Link between elbow and wrist of a six-axis welding arm, 150 a year.
- Datum: elbow axis, and the face where the elbow's output meets this part.
- Elbow output: spigot 101.9 mm across and 10 mm long, with twelve radial M4 threads 6 mm from the face and a 4 mm radial pin. The joint is 115 mm across. A rubber ring, 13 mm wide on a 111 mm seat, must cover the screws.
- Wrist housing: its mouth faces the elbow, 509 mm from the elbow axis, centred 68 mm behind the datum face. Bore 67 mm, 9 mm deep; six M3 screws come in radially 4.5 mm from its face, and a slot takes a 3 mm pin.
- A 3.5 mm harness runs inside from end to end.
- Load: 8 kg at the wrist end; 354 N·m when the elbow brake holds against a collision.
- Every gram loads the shoulder motor. Dust and spatter outside.

The two ends lie at right angles and 68 mm apart in depth, so the link must turn out of the elbow and then run straight. A casting does this in one hollow piece; welded tube would need a bend and two machined rings. At 150 a year, a sand pattern with one core is the cheap tool, in A356.

The tube tapers from 83.5 mm after the bend to 72.5 mm, then widens to 77.2 mm at the wrist. Walls are 4 mm along the tube, and 4.5 mm or more in the bend. Even if the full 354 N·m reached the slimmest section, the stress would be 354,000 × 36.25 / 507,000 = 25 MPa.

The elbow end is milled as a 102.04 mm mouth, with countersunk holes, a pin slot and the ring's seat. The wrist end is a 66.9 mm spigot, 8 mm long, where the core narrows to leave metal for the M3 threads. Both ends are drilled in a jig, and the outside is painted.

The part in CadQuery (millimetres):

```python
"""Forearm."""

import math
import cadquery as cq

FOREARM = 560
FOREARM_OFFSET = 68
LEAD_IN = 0.5
FIT = 0.04
SPIGOT_PLAY = 0.09
STOCK = 2
PIN_TIGHT = 0.03
PIN_FREE = 0.02
CLEARANCE = {2.5: 2.9, 3: 3.4, 4: 4.5, 5: 5.5, 6: 6.6, 8: 9}
SUNK_HEAD, SUNK_BY = 2.24, 0.3  # ISO 10642: head over thread; how far it lies under a round face

# The large joint, at the elbow
LARGE_D, LARGE_RING_W, LARGE_RING_SEAT = 115, 13, 111
LARGE_MOUTH, LARGE_SPIGOT, LARGE_SCREW = 102, 10, 4
LARGE_RADIAL = (12, 6)  # count, distance from the mouth's face

# The small joint, at the wrist
SMALL_D = 78
SMALL_BRANCH_X = 51  # the face of the mouth that takes the next link
SMALL_MOUTH, SMALL_SPIGOT, SMALL_SCREW = 67, 8, 3
SMALL_RADIAL = (6, 4.5)  # count, distance from the mouth's face

TIP_NECK_R = 27
FOREARM_END = FOREARM - SMALL_BRANCH_X
FOREARM_WALL, FOREARM_BEND_EXTRA = 4, 0.5
FOREARM_BEND = [(57, STOCK, 0, 114), (57, -12, 1, 114), (57.6, -16.5, 12, 111), (59.6, -19.5, 26, 106), (63, -22, 42, 100), (68.5, -24, 58, 94), (77, -25.2, 72, 90), (92, -25.7, 83, 86)]
FOREARM_TUBE = [(125, 83.5), (170, 81), (230, 77.5), (300, 74.5), (370, 72.5), (430, 72.5), (470, 74), (495, 76), (FOREARM_END + SMALL_SPIGOT + STOCK, 78)]


def turned(outline):
    """A solid turned about z from its outline, (r, z)."""
    return cq.Workplane("XZ").polyline(outline).close().revolve(360, (0, 0), (0, 1))


def bore(d, depth):
    return cq.Workplane("XY").circle(d / 2).extrude(-depth).val()


def radial(angle, r, z):
    """A place on a round face, its z pointing outward."""
    return cq.Location((0, 0, 0), (0, 0, 1), angle) * cq.Location((r, 0, z), (0, 1, 0), 90)


def mouth_screws(screws, d):
    """The radial screws of a mouth (face at z = 0, bore below it), on the diameter d."""
    count, z = screws
    return [radial(180 / count + 360 * k / count - 15 * (count == 6), d / 2, -z) for k in range(count)]


def mouth_pin(screws, d):
    """The radial pin that clocks a spigot in its mouth and shares the torque with the screws, on the diameter d."""
    return cq.Location((0, 0, 0), (0, 0, 1), -180 / screws[0]) * mouth_screws(screws, d)[0]


def forearm_sections(wall):
    """Circles round the bend and along the tube; with a wall, those of the room inside, which narrows under mouth and spigot."""
    y = cq.Vector(0, 1, 0)
    out = []
    for x, z, angle, d in FOREARM_BEND:
        across = cq.Vector(-math.cos(math.radians(angle)), 0, -math.sin(math.radians(angle)))
        r = min(d / 2 - wall - FOREARM_BEND_EXTRA, LARGE_MOUTH / 2 - STOCK) if wall else d / 2
        out.append((cq.Vector(x, 0, z) + across * (d / 2), across.cross(y), r))
    out += [(cq.Vector(x, 0, -FOREARM_OFFSET), cq.Vector(1, 0, 0), d / 2 - wall) for x, d in FOREARM_TUBE]
    if wall:
        out[-4:] = [(*out[-4][:2], TIP_NECK_R + 4.8), (*out[-3][:2], TIP_NECK_R + 4), (*out[-2][:2], TIP_NECK_R + 2.3), (out[-1][0] + cq.Vector(1, 0, 0), out[-1][1], TIP_NECK_R)]
        out[0] = (out[0][0] + cq.Vector(0, 0, 1), *out[0][1:])
    wires = []
    for at, way, r in out:
        rim = [at + way.cross(y) * (r * math.cos(k * math.pi / 4)) + y * (r * math.sin(k * math.pi / 4)) for k in range(9)]
        wires.append(cq.Wire.assembleEdges([cq.Edge.makeThreePointArc(*rim[k : k + 3]) for k in (0, 2, 4, 6)]))
    return wires


def forearm_body(wall=0):
    return cq.Solid.makeLoft(forearm_sections(wall))


FOREARM_TIP = cq.Location((FOREARM_END, 0, -FOREARM_OFFSET), (0, 1, 0), -90)  # the wrist housing's mouth, its z toward the elbow

link = cq.Workplane(obj=forearm_body()).cut(cq.Workplane(obj=forearm_body(FOREARM_WALL)))

# The elbow's mouth: face, bore with its lead-in, seat for the seam ring
out, deep = LARGE_D / 2 + 6, LARGE_SPIGOT + 1
seat, mouth = LARGE_RING_SEAT / 2, (LARGE_MOUTH + FIT) / 2
mouth_cut = turned([
    (0, STOCK + 1),
    (out, STOCK + 1),
    (out, -LARGE_RING_W),
    (seat, -LARGE_RING_W),
    (seat, 0),
    (mouth + LEAD_IN, 0),
    (mouth, -LEAD_IN),
    (mouth, -deep),
    (0, -deep),
])
link = link.cut(mouth_cut.rotate((0, 0, 0), (0, 0, 1), 90))

# The pin's slot
rim = (LARGE_RING_SEAT - LARGE_MOUTH) / 2
slot_w, slot_depth = LARGE_SCREW + PIN_FREE, LARGE_RADIAL[1] + LARGE_SCREW / 2 + 0.3
link = link.cut(
    cq.Workplane("YZ", origin=(seat + 0.5, 0, 0))
    .rect(slot_w, 2 * slot_depth)
    .extrude(-(rim + 1.5))
)

# Countersunk radial holes
sink = SUNK_HEAD * LARGE_SCREW / 2 + 2 * SUNK_BY
hole_r = CLEARANCE[LARGE_SCREW] / 2
sunk_hole = turned([
    (0, SUNK_BY),
    (sink, SUNK_BY),
    (hole_r, SUNK_BY - (sink - hole_r)),
    (hole_r, -(rim + 1)),
    (0, -(rim + 1)),
]).val()
for place in mouth_screws(LARGE_RADIAL, LARGE_RING_SEAT):
    link = link.cut(cq.Workplane(obj=sunk_hole.moved(place)))

# The spigot at the wrist, with its radial screws and pin
spigot = (SMALL_MOUTH - SPIGOT_PLAY) / 2
spigot_cut = turned([
    (0, -SMALL_SPIGOT),
    (spigot - LEAD_IN, -SMALL_SPIGOT),
    (spigot, -SMALL_SPIGOT + LEAD_IN),
    (spigot, 0),
    (SMALL_D, 0),
    (SMALL_D, -2 * SMALL_SPIGOT),
    (0, -2 * SMALL_SPIGOT),
]).val()
link = link.cut(cq.Workplane(obj=spigot_cut.moved(FOREARM_TIP)))
for place in mouth_screws(SMALL_RADIAL, SMALL_MOUTH):
    link = link.cut(cq.Workplane(obj=bore(SMALL_SCREW, 9).moved(FOREARM_TIP * place)))
pin = bore(SMALL_SCREW - PIN_TIGHT, 9).moved(FOREARM_TIP * mouth_pin(SMALL_RADIAL, SMALL_MOUTH))
link = link.cut(cq.Workplane(obj=pin))

result = link
```
